- This is the fixed ring of a ball bearing that swivels in its housing. Positions are from the ball plane.
- Housing: spherical seat of 61.995 mm, centred on the ball plane. Its grease groove, 2 mm wide, is centred 5 mm behind that plane.
- Nine balls of 9.525 mm run on a 46 mm circle, with 0.03 mm radial clearance in the finished bearing. The heaviest loaded ball presses with 6.2 kN (5 × 11.2 kN / 9).
- A steel seal cover closes each side. It enters at 55.8 mm across, and its foot is then spread to 56.6 mm between 6.5 and 7.1 mm out. The cover's crest lies at 9 mm.
- Grease must reach the balls at up to 2° of tilt.
- 50,000 a year; there is no soft annealing, so stock must arrive machinable.

Ball contact at 6.2 kN calls for through-hardened 100Cr6 at 61 HRC. Bearing tube is sold soft, so the ring is turned from it, drilled, hardened and ground, and the raceway is honed.

The raceway radius is 4.95 mm, 0.52 of the ball. Shoulders 1.8 mm high carry thrust both ways, and 3.2 mm of steel remains behind the track.

The ring is 18 mm wide, so its faces are flush with the covers. Each seal seat is 56 mm across with a 0.25 mm lead-in. At its floor, a groove 0.3 mm deep catches the spread foot.

Two 1.5 mm grease holes sit 5 mm behind the ball plane. There they open on the shoulder, about 0.5 mm clear of the track edge and 0.75 mm from the seal floor. At 2° they shift 1.1 mm and still meet the housing's groove.

CAD program (build123d, mm):

```python
"""Outer ring. A slice of a sphere, with the raceway, two seal seats and two grease holes."""

from build123d import *

SPHERE_D = 62  # ISO 9628 insert, size 206
GREASE_Z = -5  # from the ball plane to the housing's grease groove and the ring's holes
BALL_D = 9.525
PITCH_D = 46
RACE_R = 4.95  # 0.52 of the ball
RADIAL_PLAY = 0.03  # the seat takes about 0.003 of it
OUTER_W = 18
SHOULDER_D = 52
COVER_D, COVER_LEAD = 56, 0.25  # seal seat and its lead-in
CRIMP_D, CRIMP_Z, CRIMP_W = 56.6, 6.5, 0.6  # groove for the cover's foot
GREASE_HOLE = 1.5
BREAK = 0.5


def circles(builder, diameter):
    return builder.edges().filter_by(GeomType.CIRCLE).filter_by(lambda edge: abs(2 * edge.radius - diameter) < 0.001)


FACE_Z = OUTER_W / 2
OUTER_RACE = (PITCH_D + BALL_D + RADIAL_PLAY / 2) / 2 - RACE_R  # radii at which the grooves have their centres

with BuildPart() as ring:
    with BuildSketch(Plane.XZ):
        Circle(SPHERE_D / 2)
        with Locations((SHOULDER_D / 2, 0)):
            Rectangle(SPHERE_D, OUTER_W, align=(Align.MIN, Align.CENTER), mode=Mode.INTERSECT)
        fillet(vertices().filter_by(lambda corner: corner.X > COVER_D / 2 and abs(corner.Y) > 1), BREAK)
        with Locations((OUTER_RACE, 0)):
            Circle(RACE_R, mode=Mode.SUBTRACT)
        with PolarLocations(CRIMP_Z, 2, start_angle=90):
            Rectangle(FACE_Z, COVER_D, align=(Align.MIN, Align.CENTER), mode=Mode.SUBTRACT)
            Rectangle(CRIMP_W, CRIMP_D, align=(Align.MIN, Align.CENTER), mode=Mode.SUBTRACT)
    revolve(axis=Axis.Z)
    chamfer(circles(ring, COVER_D).filter_by(lambda edge: abs(edge.center().Z) > FACE_Z - COVER_LEAD), COVER_LEAD)
    with PolarLocations(SPHERE_D / 2, 2), Locations(Pos(0, 0, GREASE_Z) * Rot(0, 90, 0)):
        Hole(GREASE_HOLE / 2, SPHERE_D - SHOULDER_D)

result = ring.part
```
